This plate is the base on which an indoor transport robot's frame is built. Datum: robot centre, x left, y rearward, z up from the ground; underside at z 155.

- Two troughs, 188 wide, hang below on the centreline. A battery of 170 x 260 drops through at y -229, a charger 130 wide and 228 long at y 216.
- Front castors bolt up at (±203, -305), four M8 on 60 x 46. Posts 30 square stand on their plates at (±205, -310).
- Swing arms, x 182 to 190 each side, rise through from y 185 rearward, and carry plates from x 162 to 244, y 268 to 339.
- Their pivot hangers, at (±198, 109), each push up with about 770 N.
- Scanner brackets cross the front left and rear right corners at 45°, their backs 57 from (235, -390) and (-235, 390).
- Electrical units screw on top with M3 and M4.
- Walls of 2 mm sheet stand on top, outer faces at x ±220 and y ±375, and two 4 mm gussets with tabs at (±128, 301). Four 2 mm knees hang beside the troughs.
- Rubber buffers for the swing arms hang at (±186, 25) by M6 studs.
- Ten M4 standoffs for the covers stand at (±237, 0), (±237, ±250) and (±90, ±393). Corner guards at the front right and rear left take three screws each from below.
- The motors' leads come up at (±38, 74) through grommets for 35 mm holes.

Covers limit it to x ±264, y ±420. Dry rooms. 200 a year.

Nearly everything meets at this plate, so it should also locate the frame for welding. I cut it by laser from 4 mm S355 and tap it; 4 mm gives an M4 screw more than five turns. Threads are drawn at their full diameter. The core holes for M3 and M4, 2.5 and 3.3 mm, are too small for our laser in this plate, so they are drilled.

The front posts pass through 30.3 mm square holes and stand on the castor plates, so their share of the payload doesn't bend the floor. The battery opening is 172 x 262, 1 mm clear all round. The charger's is 144 x 262. The arms get slots with 3 mm each side, opening into bays for their castor plates. The hangers' slots lie in solid plate ahead of those openings.

Sheets below and above stand in slots by their tabs. Our laser cuts no slot narrower than 4 mm here, so for 2 mm sheet I shift the slots alternately: one locates the outer face, the next the inner. Holes of 10.5 mm take the pilots of M8 weld nuts. Two corners are cut at 45° behind the scanner brackets.

CAD program (FreeCAD, mm):

```python
"""Floor plate."""

import math
import FreeCAD as App
import Part
from FreeCAD import Vector

FIX_X = 205
FIX_Y = 310
SIDE_X = 267
END_Y = 423
PAN_DEPTH = 42
SIDE_TOP_SCREWS, SIDE_LOW_SCREWS = (-250, 0, 250), (-152, 152)
END_TOP_SCREWS = (-90, 90)
SCREW_IN = 12  # cover screws, from the rim
GUARD_BOSSES = [(-215, -355), (-200, -370), (-196.5, -351.5)]
FLOOR_T = 4
THIN = 2
TAB = 20
TAB_PLAY = 0.2
SIDE_TABS = (-190, 0, 190)
END_TABS = (-60, 0, 60)
TUB_TABS = (-330, -130)
OUTRIGGER_TABS = (125, 205)
WELD_NUTS = {6: (11, 5, 8, 0.75), 8: (14, 6.5, 10.5, 0.9)}  # DIN 929: across flats, height, pilot and its length
FLOOR_Z = 155
FLOOR_X, FLOOR_Y = 246, 404
WALL_X, WALL_Y = 220, 375
POST = 30
POST_R = 3
GUSSET_Y = 301
GUSSET_TAB = 128
TUB_W = 188
BAYS = [(-229, 172, 262), (231, 144, 262)]  # y, width, length of the floor's openings
ARM_WAY, PAD_WAY, PAD_ROOM = 182, (262, 345), 3  # y of the floor's openings for the swing arms and their castors; room beside them
OUTRIGGER_HOLE = 14  # from the web to its screw
DRIVE_GROMMET = (35, 28)
GROMMET_X = 38
GROMMET_Y = 74
EARTH_AT = (-125, 345)
CASTOR_X = 203
CASTOR_Y = 305
CASTOR_HOLES = (60, 46)
ARM_X = 182
ARM_T = 8
PIVOT_Y, PIVOT_Z = 115, 75
BUMP = -6.5
NOSE_R, NOSE = 10, 95
PAD_W = 82
HANGER_X = 194
HANGER_SPAN = (84, 134)
BUFFER_H = 20
SCANNER_AT = (235, -390)
SCANNER_BACK = 53
BRACKET_T = 4
BRACKET_GAP = 1.5
BATTERY_Y = -229
STRAP_SCREW_X = 112
CONTROLLER, CONTROLLER_Y = (140, 110, 34), -18
COMPUTER, COMPUTER_AT = (108, 112, 50), (-123, 130)
EAR = 8  # screws stand this far beyond a unit's ends
BOARD_AT = (126, 125)
BOARD_HOLES = (90, 120)
RAIL_X = 160
RAIL_Y = -110
RAIL_L = 320
CLEAR = {3: 3.4, 4: 4.5, 5: 5.5, 6: 6.6, 8: 9, 10: 11}  # ISO 273, medium


def grid(x, y):
    return [(i * x / 2, j * y / 2) for i in (-1, 1) for j in (-1, 1)]


def twice(points):
    """The points, and the same turned 180 degrees about z."""
    return [*points, *((-x, -y) for x, y in points)]


def ears(size, at):
    return [(at[0] + x, at[1] + y) for x, y in grid(size[0] - 30, size[1] + 2 * EAR)]


def corner(u, v):
    """A place at the front left scanner: u across it, v toward its back."""
    return SCANNER_AT[0] + (u - v) * math.sqrt(0.5), SCANNER_AT[1] + (u + v) * math.sqrt(0.5)


def nose():
    """y and z of the middle of the arm's nose, and the y at which it meets its buffer."""
    a = math.radians(-BUMP)
    high = (FLOOR_Z - BUFFER_H - PIVOT_Z - NOSE_R - NOSE * math.sin(a)) / math.cos(a)
    return PIVOT_Y - NOSE, PIVOT_Z + high, round(PIVOT_Y - NOSE * math.cos(a) + high * math.sin(a))


BUFFERS = [(s * (ARM_X + ARM_T / 2), nose()[2]) for s in (1, -1)]
GROMMETS = [(s * GROMMET_X, GROMMET_Y) for s in (1, -1)]
HANGER_TAB = sum(HANGER_SPAN) / 2
SIDE_SCREW_X, END_SCREW_Y = SIDE_X - PAN_DEPTH + SCREW_IN, END_Y - PAN_DEPTH + SCREW_IN
STANDOFFS = twice([(SIDE_SCREW_X, y) for y in SIDE_TOP_SCREWS] + [(x, -END_SCREW_Y) for x in END_TOP_SCREWS])
FRONT_BOLTS = [(s * CASTOR_X + i, -CASTOR_Y + j) for s in (-1, 1) for i, j in grid(*CASTOR_HOLES)]
RAIL_SCREWS = [(s * RAIL_X, RAIL_Y + e * (RAIL_L / 2 - 7)) for s in (1, -1) for e in (-1, 1)]
STRAP_SCREWS = [(s * STRAP_SCREW_X, BATTERY_Y) for s in (1, -1)]
BOARD_SCREWS = [(BOARD_AT[0] + x, BOARD_AT[1] + y) for x, y in grid(*BOARD_HOLES)]


def block(x, y, w, l):
    """A box as thick as the floor, centred on x, y."""
    return Part.makeBox(w, l, FLOOR_T, Vector(x - w / 2, y - l / 2, FLOOR_Z))


def prism(points):
    """A polygon as thick as the floor."""
    wire = Part.makePolygon([Vector(x, y, FLOOR_Z) for x, y in [*points, points[0]]])
    return Part.Face(wire).extrude(Vector(0, 0, FLOOR_T))


def round_corners(shape, r):
    """Fillets all the upright edges."""
    return shape.makeFillet(r, [e for e in shape.Edges if e.BoundBox.ZLength > FLOOR_T / 2])


def slots(places, across, t, turn=0):
    """For the tabs of a sheet that lies about the line y = across. The laser cuts no slot narrower than the floor is thick, so in
    a wider slot one face locates the tab: the outer and the inner by turns."""
    wide, length = max(t + TAB_PLAY, FLOOR_T), TAB + TAB_PLAY
    return [block(x, across + (-1) ** k * (wide - t - TAB_PLAY) / 2, length, wide).rotated(Vector(0, 0, 0), Vector(0, 0, 1), turn)
            for k, x in enumerate(places)]


back, edge = corner(0, SCANNER_BACK + BRACKET_T + BRACKET_GAP), 338  # the outline passes behind the scanners' brackets
half = [(-190, -FLOOR_Y), (back[0] - FLOOR_Y - back[1], -FLOOR_Y), (back[0] - edge - back[1], -edge), (FLOOR_X, -edge),
        (FLOOR_X, PAD_WAY[1]), (WALL_X + 2, PAD_WAY[1]), (WALL_X + 2, 364), (208, WALL_Y + 3), (190, WALL_Y + 3)]
threads = STANDOFFS + RAIL_SCREWS + STRAP_SCREWS + ears(CONTROLLER, (0, CONTROLLER_Y)) + ears(COMPUTER, COMPUTER_AT) + [EARTH_AT]
inside, near, far = CASTOR_X - PAD_W / 2 - PAD_ROOM, ARM_X - PAD_ROOM, ARM_X + ARM_T + PAD_ROOM
way = [(inside, PAD_WAY[1]), (inside, PAD_WAY[0]), (near, PAD_WAY[0]), (near, ARM_WAY), (far, ARM_WAY), (far, PAD_WAY[0]), (FLOOR_X, PAD_WAY[0]), (FLOOR_X, PAD_WAY[1])]
mortises = []
for turn in (0, 180):
    mortises += slots(SIDE_TABS, WALL_X - THIN / 2, THIN, turn + 90) + slots(END_TABS, WALL_Y - THIN / 2, THIN, turn)
    for s in (-1, 1):
        mortises += slots(TUB_TABS, s * (TUB_W - THIN) / 2, THIN, turn + 90)
    for y in SIDE_LOW_SCREWS:
        mortises += slots(OUTRIGGER_TABS, y - OUTRIGGER_HOLE + THIN / 2, THIN, turn)
for s in (-1, 1):
    mortises += slots([HANGER_TAB], s * (HANGER_X + ARM_T / 2), ARM_T, 90) + slots([s * GUSSET_TAB], GUSSET_Y, FLOOR_T)

floor = prism(twice(half))
for s in (1, -1):
    floor = floor.cut(prism([(s * x, y) for x, y in way[::s]]))
floor = round_corners(floor.removeSplitter(), 3)

openings = [round_corners(block(0, y, w, l), 6) for y, w, l in BAYS]
for x in (-FIX_X, FIX_X):  # the front posts go through, onto the castors' plates
    openings.append(round_corners(block(x, -FIX_Y, POST + 0.3, POST + 0.3), POST_R))
openings += mortises
for d, points in ((WELD_NUTS[8][2], FRONT_BOLTS), (DRIVE_GROMMET[0], GROMMETS), (6, BUFFERS), (CLEAR[4], twice(GUARD_BOSSES)), (3, BOARD_SCREWS), (4, threads)):
    for x, y in points:
        openings.append(Part.makeCylinder(d / 2, FLOOR_T, Vector(x, y, FLOOR_Z)))
floor = floor.cut(openings)

result = floor
Part.show(result)
```
